This is the end wall of a truck's control cabinet, one at each end. It closes a folded shell of 1.9 mm steel that is 347 mm high and 199 deep outside, with an inner bend radius of 2 mm at the back. The shell's lower edge is 1,462 mm above the floor.

The wall carries:
- an emergency stop button with a 22 mm neck, to be hit by a standing person. Its centre should be between 1,450 and 1,650 mm above the floor, clear of the door, which starts at the shell's front edge;
- a voice alarm inside, a flat case 96 x 50 mm that fires outward, with M4 threads 80 mm apart;
- the foot of a gas spring that opens the door: 100 N, M5 screw, 164 mm from the back and 43 above the shell's lower edge.

A slap on the button can reach 200 N. 600 a year, and we'd like one version for both ends.

A flat plate without bends or pressed features can be turned over, so one version serves both ends. It is laser-cut from 1.9 mm DC01, like the shell, which makes the welding easy.

It measures 197 x 343 mm and fits inside the shell's back, roof and floor. The two rear corners have a 2.3 mm radius, to sit in the shell's bends.

The stop button's 22.3 mm hole is 1,545 mm above the floor, just above shoulder height, and 112 mm from the back, near the middle of the depth and clear of the door. The alarm sits on the same line near the top, at 1,760 mm, where its sound isn't covered by a hand on the button. It has a 16 mm sound hole and two 4.5 mm holes for its screws.

The gas spring's foot has a 5.5 mm clearance hole, since its pin brings the thread.

CAD program (FreeCAD, mm):

```python
"""Cabinet side. The shell's back lies at x = 481.2, and x grows toward the door; y is the height above the floor."""

import FreeCAD as App
import Part
from FreeCAD import Vector

IN = 25.4
T2 = 1.9
T3 = 3.04
T5 = 4.76
T6 = 6.35
BEND_R = {T2: 2, T3: 3.5, T5: 8, T6: 11}
WELD_GAP = 0.3
CLEAR = {4: 4.5, 5: 5.5, 6: 6.6, 8: 9, 10: 11, 12: 13.5, 16: 17.5}
POST_DEPTH = 3 * IN
POST_FRONT = 405
POST_REAR = POST_FRONT + POST_DEPTH
CABINET_HEIGHT = 347
CABINET_Z = 1635.5
CABINET_DEPTH = 199
SIDE_HOLE_X, STOP_BUTTON_Z, ALARM_Z, ALARM_HOLES = 593, 1545, 1760, (-40, 40)
STAY_FOOT = (645, 1505)


def holes(d, points):
    """Cylinders for round holes through the sheet."""
    return [Part.makeCylinder(d / 2, T2 + 2, Vector(x, y, -1)) for x, y in points]


CABINET_BACK = POST_REAR + T2

height = CABINET_HEIGHT - 2 * T2
side = Part.makeBox(CABINET_DEPTH - T2, height, T2, Vector(CABINET_BACK, CABINET_Z - height / 2, 0))
back_corners = [e for e in side.Edges
                if e.CenterOfMass.x < CABINET_BACK + 0.1 and abs(e.CenterOfMass.z - T2 / 2) < 0.1]
side = side.makeFillet(BEND_R[T2] + WELD_GAP, back_corners)

side = side.cut(
    holes(22.3, [(SIDE_HOLE_X, STOP_BUTTON_Z)])
    + holes(16, [(SIDE_HOLE_X, ALARM_Z)])
    + holes(CLEAR[5], [STAY_FOOT])
    + holes(CLEAR[4], [(SIDE_HOLE_X + x, ALARM_Z) for x in ALARM_HOLES])
)

result = side
Part.show(result)
```
